Three of these form the seat in which an ROV locks a sensing unit by a 60° turn. From the unit's axis, with 0° at the locked block, each hangs from three M8 screws at 262 mm radius, at 0° and ±40°, under a painted plate; it is fitted through that plate's 488 mm opening. The unit's 480 mm flange lies on top. Its blocks come down at +60° and −60°: 90 mm wide to 198 mm radius, with a 204 mm neck and a 44 mm wide hook out to 216 mm, starting 13 mm below the flange. The seat must stop them at both ends of the turn. A rubber cord standing out to 205.6 mm at +3.5° should click in. Ribs of 187 mm radius slide down at −30°. Loads are 500 N upward and 142 N m. Seawater; 36 a year.

The hook leaves 13 mm under the flange, so the segment is 12 mm plate with 1 mm of play. Paint would eat that play, hence bare 316, laser cut with its whole track, then drilled and tapped.

A full ring 560 mm across would not pass the 488 mm opening. A 102° segment has a chord of 2 × 280 × sin 51° = 435 mm and does. The 18° gaps between segments are 68 mm wide at the hook's tip, enough for its 44 mm.

The track's bore is 205 mm, 1 mm outside the neck, so each hook has 11 mm of grip. Between the tracks a lug stands in to 190 mm. Its two sides stop the blocks, and its face guides the ribs with 3 mm of room. A notch holds the cord when locked. Behind a short bump the bore falls back by 2 mm, so the cord rubs only in the last few degrees before the unit locks, and in the first few when it is let out.

The part in build123d (millimetres):

```python
"""Seat segment."""

from math import cos, radians, sin
from build123d import *

def sind(angle):
    return sin(radians(angle))


def cosd(angle):
    return cos(radians(angle))


SEAT_T = 12
SEAT_D = 560
SEAT_HALF = 51
SEAT_SCREW_R = 262
SEAT_SCREWS = (-40, 0, 40)
SEAT_LUG_R = 190
MODULE_TURN = 60
PLAY = 1
BLOCK_L = 90
SEAT_NECK_R = 204
DETENT_D = 8
SEAT_DETENT = (SEAT_NECK_R + 1.6, 3.5, 40)
DETENT_RAMP, DETENT_RELIEF = (1.5, 5.5), 2  # so many degrees from its notch, the track falls away from a cord by so much


def polar(r, angle, z=0):
    return Vector(r * cosd(angle), r * sind(angle), z)


def outline(points, plane=Plane.XY):
    with BuildSketch(plane) as sketch:
        Polygon(*points, align=None)
    return sketch.sketch


def sector(r, start, end):
    """A slice of a disc, between two angles less than 180 degrees apart."""
    with BuildSketch() as piece:
        with BuildLine():
            Polyline(polar(r, start), (0, 0), polar(r, end))
            CenterArc((0, 0), r, start, end - start)
        make_face()
    return piece.sketch


def detent_track(detent, bore, end):
    """The notch that a cord drops into, and behind a short bump the relief in which it runs free as far as the angle end."""
    crest, angle, _ = detent
    top, foot = (angle + (along if end > angle else -along) for along in DETENT_RAMP)
    with BuildSketch() as track:
        add(sector(bore + DETENT_RELIEF, *sorted((foot, end))))
        add(outline([(0, 0), polar(bore, top), polar(bore + DETENT_RELIEF, foot)]))
        with Locations(polar(crest - DETENT_D, angle)):
            Circle(DETENT_D)
    return track.sketch


bore = SEAT_NECK_R + PLAY
with BuildPart() as seat:
    with BuildSketch():
        add(sector(SEAT_D / 2, -SEAT_HALF, SEAT_HALF))
        Circle(SEAT_LUG_R, mode=Mode.SUBTRACT)
        with BuildSketch(mode=Mode.SUBTRACT):  # the blocks' track; the lug that is left stops them at both ends
            add(sector(bore, 0, MODULE_TURN))
            for angle in (0, MODULE_TURN - 120):
                Rectangle(2 * bore, BLOCK_L, rotation=angle)
            Circle(bore, mode=Mode.INTERSECT)
        add(detent_track(SEAT_DETENT, bore, MODULE_TURN), mode=Mode.SUBTRACT)
        with Locations([polar(SEAT_SCREW_R, angle) for angle in SEAT_SCREWS]):  # M8
            Circle(4, mode=Mode.SUBTRACT)
    extrude(amount=SEAT_T)

result = seat.part
```
